- Job: joins a lift-off centrifuge rotor to its motor shaft, centres it and houses its latch.
- Datum: large end of the shaft's taper, z = 0, upward.
- Shaft: 20 mm across at 0, 18 at +20; M6 hole in its end; cross pin 5 x 40 mm at -4.5.
- Rotor socket: cone 58.9 mm across at +8 and 44.2 at +35.6, then a 44.2 mm bore.
- Latch: two 6 mm thick pawls swing at +42 on 8 mm pins, 15 mm either side of the axis. The pins end in M6 threads and carry the torque. A flat cap covers the pawls.
- Two springs, 3.6 mm across, press the pawls' tails inward, and so their noses out, from 19.5 mm radius, 45° from the pins' line.
- A 10 mm release rod descends the axis to +38.
- Room: a sensor stands at 31 mm radius up to +7.3, and its lock nut at 29.5 mm radius up to -9.5; the motor's neck ends at -12.
- Loads: 6 N m; 16 kg rotor; 4,700 rpm.
- 2,500 yearly.

Two tapers do opposite jobs. The bore matches the shaft's 1:10 taper, whose half angle has a tangent of 0.05. Friction exceeds that, so the head stays on. The outer cone is about 30° included, and tan 15° is 0.27, over five times as much, so the rotor comes free far more easily.

The head is turned from 303 stainless bar, so that cone and bore run true, then milled.

An M6 screw from above draws it onto the shaft. Its head sits in an 11 mm counterbore and ends 4 mm below the release rod's lowest point. A 5.1 mm slot across the foot takes the cross pin and leaves 1 mm above it, so the taper seats first.

On top, two posts 6.1 mm high carry the cap and give the 6 mm pawls 0.1 mm of play. A channel in each post holds a spring. The pins sit in 8 mm deep seats above their threads, so the seats take the side load.

The foot's 30 mm radius clears the sensor by 1 mm, and its underside clears the sensor's nut by 1.5 mm.

CAD program (CadQuery, mm):

```python
"""Drive head. A screw from above draws it onto the shaft's taper; a slot in its foot takes the shaft's cross pin. The large end of the shaft's taper, the brief's z = 0, lies at z = 128 here."""

import cadquery as cq

SHAFT_D = 20
TAPER_Z = 128
SHAFT_TOP = 148
TAPER = 1 / 10
PIN_SLOT = (5.1, 7)
HEAD_Z, CONE_Z, CONE_R, HEAD_SCREW_Z = 120, (134, 164), (30, 22), 156
PAWL_Z = 170
PAWL_T = 6
PAWL_PLAY = 0.1
PAWL_PIVOT = 15
POST_TOP = PAWL_Z + PAWL_T + PAWL_PLAY
PIN_D = 8
PIN_SEAT = 8
PIN_THREAD = 10
PAWL_POST = (13.5, 8.4, 4.4)
POST_ANGLE = 135
SPRING_END = 19.5
ROD_R = 5

PIVOTS = [(0, PAWL_PIVOT), (0, -PAWL_PIVOT)]


def taper_r(z):
    return (SHAFT_D - TAPER * (z - TAPER_Z)) / 2


HEAD_BORE = [(taper_r(z), z) for z in (HEAD_Z, SHAFT_TOP + 2)]

start, width, channel = PAWL_POST
head = (
    cq.Workplane("XZ")
    .polyline([(0, SHAFT_TOP + 2), *HEAD_BORE[::-1], (CONE_R[0], HEAD_Z), (CONE_R[0], CONE_Z[0]), (CONE_R[1], CONE_Z[1]), (CONE_R[1], POST_TOP), (0, POST_TOP)])
    .close()
    .revolve(360, (0, 0, 0), (0, 1, 0))
)

# room for the pawls, between two posts that hold their springs
spring_channel = (
    cq.Workplane("XY")
    .box(SPRING_END - start, channel, PAWL_T + 1, centered=(False, True, False))
    .edges("|Z and >X")
    .fillet(1.5)
)
post = (
    cq.Workplane("XY")
    .box(CONE_R[0], width, PAWL_T + 1, centered=(False, True, False))
    .cut(spring_channel)
    .translate((start, 0, PAWL_Z))
)
room = cq.Workplane("XY", origin=(0, 0, PAWL_Z)).circle(CONE_R[0]).extrude(PAWL_T + 1)
for angle in (POST_ANGLE, POST_ANGLE + 180):
    room = room.cut(post.rotate((0, 0, 0), (0, 0, 1), angle))
head = head.cut(room)

pin_slot = (
    cq.Workplane("XY", origin=(0, 0, HEAD_Z))
    .box(3 * CONE_R[0], PIN_SLOT[0], PIN_SLOT[1], centered=(True, True, False))
)
head = (
    head.cut(pin_slot)
    .copyWorkplane(cq.Workplane("XY", origin=(0, 0, PAWL_Z)))
    .pushPoints([(0, 0)])
    .cboreHole(6.6, 2 * ROD_R + 1, PAWL_Z - HEAD_SCREW_Z)
    .copyWorkplane(cq.Workplane("XY", origin=(0, 0, PAWL_Z)))
    .pushPoints(PIVOTS)
    .cboreHole(6, PIN_D, PIN_SEAT, PIN_SEAT + PIN_THREAD + 3)
)

result = head
```
